Please close off the underside of the boom's swivel mount, where camera leads cross from the column into a hollow spindle. It is in plain view and gets wiped, so it should look like part of the mount.

Datum: swivel axis, z = 0 at the mount's underside, x away from the column. The column's face is at x = −65. The mount is 70 mm wide with a round front of 35 mm radius. Two M4 threads, 10 mm deep, are at (−44, ±26). The spindle's end and its 46 mm retaining ring reach down to z = −8. Leads leave the column at z = −27 through a 20 mm hole and turn up into the spindle. In the column, an open track 55 mm wide is covered only below z = −45.

The cap must come off without unplugging leads. It carries nothing. We make 300 carts a year, and tooling has to pay back within one.

At 300 a year a €5,000 mould would add €17 to each cap, so it is printed in PA12 and painted to match the mount.

It is a cup with 2.5 mm walls that continues the mount's outline: 70 mm wide, round in front, and ending 0.5 mm short of the column. The back is open, so the cap drops straight down past the leads. Its 52 mm depth leaves 49.5 mm inside, enough for leads that enter at 27 mm and bend upward. The lower edge is rounded at 22 mm. With this rounding, a cap 45 mm deep would meet the top of the track's cover only over the middle 26 mm, and leave the track open at both lower corners, with a gap that grows to 5.5 mm high at the track's edges, 27.5 mm off the centre line. At 52 mm the cap overlaps the track's cover by 1.5 mm at those edges.

Two lugs, 4 mm thick, take the M4 screws. They start 19 mm off the centre line and stay clear of the 46 mm ring. Below each lug an 8.4 mm hole through the cup lets screw and driver in from underneath.

The model, in CadQuery:

```python
"""Mount cap. Hides the cables on their way from the column into the spindle."""

import cadquery as cq

COLUMN_D = 70
COLUMN_Y = 200
COLUMN_FRONT = COLUMN_Y - COLUMN_D / 2
BOOM_Y = 100
MOUNT_R = 35
MOUNT_CAP_H = 52  # the track's cover begins at 45; the rounded corners reach past it too
MOUNT_SHOULDER = BOOM_Y - COLUMN_FRONT
MOUNT_CAP_SCREWS = [(-44, -26), (-44, 26)]
CLEAR = {3: 3.4, 4: 4.5, 5: 5.5, 6: 6.6, 8: 9, 12: 13.5}


def cup(inset):
    r = MOUNT_R - inset
    return (
        cq.Workplane("XY")
        .moveTo(MOUNT_SHOULDER + 0.5, r)
        .lineTo(0, r)
        .threePointArc((r, 0), (0, -r))
        .lineTo(MOUNT_SHOULDER + 0.5, -r)
        .close()
        .extrude(inset - MOUNT_CAP_H)
        .faces("<Z")
        .edges("not <X")
        .fillet(22 - inset)
    )


lugs = cq.Workplane("XY").pushPoints(MOUNT_CAP_SCREWS).rect(12, 14).extrude(-4)
head_bores = (
    cq.Workplane("XY", origin=(0, 0, -4))
    .pushPoints(MOUNT_CAP_SCREWS)
    .circle(4.2)
    .extrude(-MOUNT_CAP_H)
)

result = (
    cup(0)
    .cut(cup(2.5))
    .union(lugs)
    .cut(head_bores)
    .copyWorkplane(cq.Workplane("XY"))
    .pushPoints(MOUNT_CAP_SCREWS)
    .hole(CLEAR[4])
)
```
